Front cover of a busway switch box: 2,000 a year, indoors, IP20, no dedicated press tools. Datum: the box's lower left front corner; the box measures 394.8 x 249.8 outside.

Hinges on the right wall (z 52 and 197) have leaves 1.1 thick and 4.6 mm knuckles, centred 18 behind the front edge; the cover opens at least 120 degrees. Two latches, x 4.6 to 7.6, reach through it. Their noses, 18 high, top out at z 185 and 52, and drop 5 when pressed. Between them a bar presses forward with 15 N, z 137 to 155. A screwdriver must reach the catch at x 183, z 219. The catch's bracket has 3.7 mm locating holes at x 161.4 and 177.9, z 208.4. A nameplate, 118 x 110, sits at x 70, z 185, on four 2.4 mm rivets 110 x 102 apart; an earth lead ends on an M5 stud inside the cover at x 376, z 104, and its clip sits on another at x 376, z 60.

A shallow tray suits a cover that has to lap the box: 1.5 mm DC01, turret punched, four rims bent on the brake, then powder coated. No tool has to be made for it.

At 400 x 255 outside, it leaves 1.1 mm round the box, which is what the hinge leaves fill. The rims are 16 deep. They lap the box by 14.5 mm and end 1.2 mm short of the hinge knuckles.

The latch slots are 5 x 19.5. A pressed nose, 18 high, passes through; released, it rises 4 mm above the slot's upper end and holds the cover. The sheet between the slots stays plain, since it has to hold the bar back.

The release slot, 12.5 x 2.5, takes a screwdriver blade but no finger. Two half-sheared pegs, 3.5 across and 0.6 high, enter the bracket's holes and place it for welding, without piercing the sheet.

The earth lead's two studs are separate parts, welded on inside by capacitor discharge. They need no holes, so the model shows nothing there.

The model, in OpenSCAD:

```openscad
// Front cover, upright as fitted; y runs back into the box.
// The origin is the cover's own lower left front corner: 2.6 left of the box's, 2.6 below it and 1.5 in front of it.

$fn = 96;

SHEET = 1.5;
COAT = 0.1;  // room for the powder coat on each side of a close hole
LENGTH = 400;
HEIGHT = 255;
RIM = 16;
COVER_R = 1;
CORNER_GAP = 0.2;
NAMEPLATE_AT = [72.5, 187.5];
NAMEPLATE_RIVETS = [110, 102];
LATCH_SLOT = [5, 19.5];
LATCH_SLOT_X = 8.5;
LATCH_Z = [183.5, 50.5];  // the slots' upper ends
RELEASE_SLOT = [12.5, 2.5];
RELEASE_AT = [185.5, 221.5];
DIMPLE_D = 3.5;
DIMPLE_H = 0.6;
DIMPLE_X = [164, 180.5];
DIMPLE_Z = 211;
eps = 0.01;

function arc(centre, r, from, to, steps = 24) =
    [for (i = [0 : steps])
        let (a = from + (to - from) * i / steps)
        centre + r * [cos(a), sin(a)]];

// A flange that turns up from a sheet on z = 0; its bend begins at `at` and runs out along `way`.
module flange(at, way, wide, high, t, r) {
    translate(at)
        rotate(way)
            rotate([90, 0, 0])
                linear_extrude(wide, center = true)
                    polygon(concat(
                        [[-1, 0]],
                        arc([0, r + t], r + t, -90, 0),
                        [[r + t, high], [r, high]],
                        arc([0, r + t], r, 0, -90),
                        [[-1, t]]
                    ));
}

// Four walls folded up from one sheet; the long ones lap the short ones.
module tray(long, wide, high, r) {
    x = long / 2 - r - SHEET;
    y = wide / 2 - r - SHEET;

    translate([-x, -y, 0])
        cube([2 * x, 2 * y, SHEET]);
    for (side = [0, 180]) {
        rotate(side) {
            flange([x, 0, 0], 0, 2 * y, high, SHEET, r);
            flange([0, y, 0], 90, 2 * x, high, SHEET, r);
        }
    }
    translate([0, 0, r + SHEET])
        linear_extrude(high - r - SHEET) {
            for (s = [-1, 1]) {
                translate([0, s * (wide - SHEET) / 2])
                    square([long, SHEET], center = true);
                translate([s * (long - SHEET) / 2, 0])
                    square([SHEET, wide - 2 * (SHEET + CORNER_GAP)], center = true);
            }
        }
}

module openings() {
    for (z = LATCH_Z)
        translate([LATCH_SLOT_X, z - LATCH_SLOT[1] / 2])
            square(LATCH_SLOT, center = true);
    translate(RELEASE_AT)
        square(RELEASE_SLOT, center = true);
    for (i = [-1, 1], j = [-1, 1])
        translate(NAMEPLATE_AT + [i * NAMEPLATE_RIVETS[0], j * NAMEPLATE_RIVETS[1]] / 2)
            circle(1.25 + COAT);
}

// Half shears that locate the catch's bracket; they start eps in front of y.
module dimples(y) {
    for (x = DIMPLE_X)
        translate([x, y - eps, DIMPLE_Z])
            rotate([-90, 0, 0])
                cylinder(d = DIMPLE_D, h = DIMPLE_H + eps);
}

module cover() {
    difference() {
        translate([LENGTH / 2, 0, HEIGHT / 2])
            rotate([-90, 0, 0])
                tray(LENGTH, HEIGHT, RIM, COVER_R);
        translate([0, SHEET + eps, 0])
            rotate([90, 0, 0])
                linear_extrude(SHEET + 2 * eps)
                    openings();
        dimples(0);
    }
    dimples(SHEET);
}

cover();
```
